On the nose of a spraying drone, one part has to hold two night lamps and a camera against the canopy, a plastic wall 2.5 mm thick with a flat area of 130 x 60 mm. From the middle of that area, the lamps sit 36 mm to each side and the camera in the centre, all looking straight out. A lamp has a rim 25 mm across and 3 mm thick on an 18.9 mm barrel; the camera's rim is 15 mm across and 3 mm thick on an 11.9 mm barrel. The wall has 20 mm holes for the lamps, a 14 mm hole for the camera and, 17 mm either side of the centre, 3.4 mm holes for two 2.9 x 9.5 tapping screws, and its inside can be reached before the canopy is fitted. Loads are only vibration and the daily hose-down. The year's need is 60.

Sixty pieces a year don't repay a mould, so the bezel is printed from PA12 powder, which also leaves the outline free.

It is 9 mm thick and 112 x 42 mm, a long slot shape merged with an ellipse. Each lamp has a 19 mm bore and a 25.4 mm seat, 2.5 mm deep. The camera has a 12 mm bore and a 15.4 mm seat of the same depth. The rims therefore stand only 0.5 mm proud, and at least 5 mm of material surrounds each lamp's seat. Lamps and camera are glued in.

Two screws come through the canopy from inside, so none shows and none can be lost outside. They cut their own thread in 2.3 mm holes, 17 mm either side of the centre, in the solid between camera and lamps. The holes are 7.8 mm deep and stop 1.2 mm short of the front, so no water comes in through them. Against a dry back, though, they are no help: hose water would creep between it and the wall and enter the canopy round the barrels, whose holes in the wall are 1.1 mm (lamps) and 2.1 mm (camera) wider than they are. So before the screws are driven, an unbroken bead of neutral-cure silicone is laid round the back, 4 mm in from the edge, where it encloses all the holes. The screws press it flat, and what comes out at the edge is wiped off. It has to cure before the first hose-down, and a bezel that is to be replaced must be cut free.

The part in CadQuery (millimetres):

```python
"""Lamp bezel, bedded on the canopy in a ring of silicone. The origin is on the canopy's nose, z looks ahead."""

import cadquery as cq

BEZEL_L = 112
BEZEL_H = 42
BEZEL_T = 9
LAMP_X = 36
LAMP_D = 25
LAMP_HOLE = 20
BEZEL_SCREW_X = 17

bezel = (
    cq.Workplane("XY")
    .slot2D(BEZEL_L, BEZEL_H - 6)
    .extrude(BEZEL_T)
    .union(cq.Workplane("XY").ellipse(BEZEL_L / 2 - 6, BEZEL_H / 2).extrude(BEZEL_T))
    .faces(">Z")
    .workplane(origin=(0, 0, 0))
    .pushPoints([(-LAMP_X, 0), (LAMP_X, 0)])
    .cboreHole(LAMP_HOLE - 1, LAMP_D + 0.4, 2.5)
    .faces(">Z")
    .workplane(origin=(0, 0, 0))
    .cboreHole(12, 15.4, 2.5)
)
screw_holes = (
    cq.Workplane("XY")
    .pushPoints([(-BEZEL_SCREW_X, 0), (BEZEL_SCREW_X, 0)])
    .circle(1.15)
    .extrude(BEZEL_T - 1.2)
)

result = bezel.cut(screw_holes)
```
